Two of these guide the sprung bumper of a robotic mower. Each is fixed to the bumper, slides through two plastic guides in the chassis, and tells a sensor when the bumper moves.

Distances run rearward from the floor of the rod's socket in the bumper.
- Socket: 8.1 mm bore, 17 deep; an M4 screw comes through its floor from the front.
- Front guide: at 57, a slot 8.4 high and 11 wide, so that a bumper struck at one end can rock. Rear guide: 8.3 mm hole, back face at 87.
- At rest a 0.9 mm E-clip for a 7 mm groove bears on that back face and holds 12 N of spring force.
- Stroke: 20 mm rearward. A wall stands at 118.
- A 6 × 6 mm rod magnet travels in the rear end, under a Hall sensor board 14 above the axis.
- Load: 25 N up or down, 12 ahead of the datum, when someone lifts the nose by the bumper.
- Rain and grass juice, no lubrication.
- 6,000 a year.

The rod must slide dry in plastic for years, so it is ground stainless bar. Grade 303 turns and taps easily. At 8 mm it has a few tenths of play up and down in the guides; sideways the slot leaves it 1.5 mm each way. Lifting the nose bends it by 25 × 69 = 1,725 N mm at the front guide, which is 34 MPa in the full section.

The length is 96 mm. Pushed in by 20 mm, the end reaches 116 and stays 2 mm off the wall.

The front end has a blind M4 thread, 12 mm deep, so one screw pulls the rod against the socket's floor. The clip's groove starts at 87, level with the guide's back face, and is 1 mm wide for the 0.9 mm clip.

The rear end is bored 6.1 mm across and 6 mm deep for the magnet, which is glued in flush. The bore stops 2 mm behind the groove, so the 7 mm core under the clip stays solid. Both ends are chamfered 0.4 mm to enter the guides and the socket.

CAD program (FreeCAD, mm):

```python
"""Bumper rod."""

import FreeCAD as App
import Part
from FreeCAD import Vector

THREAD_DEPTH = 12
PITCH = {4: 0.7, 5: 0.8, 6: 1}
ROD_D, ROD_THREAD, ROD_CHAMFER = 8, 4, 0.4
BUMPER_ROD_Y = (-445, -349)
BUMPER_GUIDE_Y = -358  # the rear guide's back
ROD_CLIP = (7, 14, 0.9)  # DIN 6799: groove, outside, thickness
ROD_MAGNET = 6  # across and long


def rect(u0, u1, v0, v1):
    return [(u0, v0), (u1, v0), (u1, v1), (u0, v1)]


def section(corners):
    """Half a section (r, z) to revolve about z."""
    points = [Vector(r, 0, z) for r, z in corners]
    return Part.Face(Part.makePolygon(points + points[:1]))


def blind_thread(d):
    """A tapped hole on the axis, from z = 0 up; it is drilled three pitches deeper."""
    core, drilled = (d - PITCH[d]) / 2, THREAD_DEPTH + 3 * PITCH[d]
    half = [(0, 0), (d / 2, 0), (d / 2, THREAD_DEPTH), (core, THREAD_DEPTH), (core, drilled), (0, drilled + 0.6 * core)]
    return section(half).revolve(Vector(0, 0, 0), Vector(0, 0, 1), 360)


BUMPER_ROD_LENGTH = BUMPER_ROD_Y[1] - BUMPER_ROD_Y[0]
ROD_GROOVE = (BUMPER_GUIDE_Y - BUMPER_ROD_Y[0], 1)  # start and width


def make_bumper_rod():
    start, width = ROD_GROOVE
    rod = Part.makeCylinder(ROD_D / 2, BUMPER_ROD_LENGTH)
    rod = rod.makeChamfer(ROD_CHAMFER, [e for e in rod.Edges if isinstance(e.Curve, Part.Circle)])
    groove = section(rect(ROD_CLIP[0] / 2, ROD_D, start, start + width))
    rod = rod.cut(groove.revolve(Vector(0, 0, 0), Vector(0, 0, 1), 360))
    rod = rod.cut(blind_thread(ROD_THREAD))
    magnet = Part.makeCylinder((ROD_MAGNET + 0.1) / 2, ROD_MAGNET, Vector(0, 0, BUMPER_ROD_LENGTH - ROD_MAGNET))
    return rod.cut(magnet)


result = make_bumper_rod()
Part.show(result)
```
